The lifting deck of a warehouse robot has a round opening of 356 mm in its middle. A camera below looks up through it at codes under the racks. Close the opening against dirt and dropped screws, and leave the camera a clear view at least 120 mm wide.

Datum is the deck's axis and the downward-facing seat round the opening. The seat runs from 178 mm radius out to a wall at 208 mm, which has a 4 mm fillet at its root. Six M4 threads, 9 mm deep, stand in it on a radius of 189 mm, the first at 30 degrees. A bought sight glass, 140 mm across and 3 mm thick, will be bonded on from below.

The piece turns and lifts with the deck, so it should be light. It bears nothing but a hand that wipes the glass. 500 a year.

With no real load, a flat disc will do. I use 3 mm aluminium 5052: it weighs 0.9 kg, where steel would weigh 2.6 kg that the lift raises at each stroke. It is laser cut, deburred and powder coated, with no other work. The deburring matters at the sight hole, since the hand that wipes the glass runs along its edge.

The outer radius is 198 mm. That overlaps the seat by 20 mm and stays 10 mm from the wall, well clear of its fillet. The six 4.5 mm holes on 189 mm then have nearly 7 mm of disc outside them.

The sight hole is 124 mm, a little over the view that is asked for. The glass overlaps it by 8 mm all round, which gives a continuous ring for the adhesive. The glass sits under the disc, so the disc's edge shields its rim from what is dropped in from above.

M4 × 10 screws from below go 7 mm into the 9 mm threads and can't bottom.

The part in build123d (millimetres):

```python
"""Camera tray.

The origin lies on the deck's axis, in the disc's underside, where the glass is bonded on. The top, at z = 3, meets the deck's seat.
"""

import math
from build123d import *

TRAY_R = 198
TRAY_T = 3
TRAY_BOLT_R = 189
TRAY_SIGHT = 124
CLEARANCE = {3: 3.4, 4: 4.5, 5: 5.5, 6: 6.6, 8: 9, 10: 11}  # ISO 273, medium


def polar(r, angle, at=(0, 0)):
    return at[0] + r * math.cos(math.radians(angle)), at[1] + r * math.sin(math.radians(angle))


def bolt_circle(r, count, start=0):
    return [polar(r, start + 360 * k / count) for k in range(count)]


def rounds(d, z0, z1, at=((0, 0),), on=Plane.XY, mode=Mode.ADD):
    """Adds round bosses from z0 to z1 over a plane to the part that is being built."""
    add([Solid.make_cylinder(d / 2, z1 - z0).moved(on.location * Pos(x, y, z0)) for x, y in at], mode=mode)


def bores(d, z0, z1, at=((0, 0),), on=Plane.XY):
    rounds(d, z0, z1, at, on, Mode.SUBTRACT)


TRAY_HOLES = bolt_circle(TRAY_BOLT_R, 6, 30)

with BuildPart() as tray:
    rounds(2 * TRAY_R, 0, TRAY_T)
    bores(TRAY_SIGHT, 0, TRAY_T)
    bores(CLEARANCE[4], 0, TRAY_T, TRAY_HOLES)

result = tray.part
```
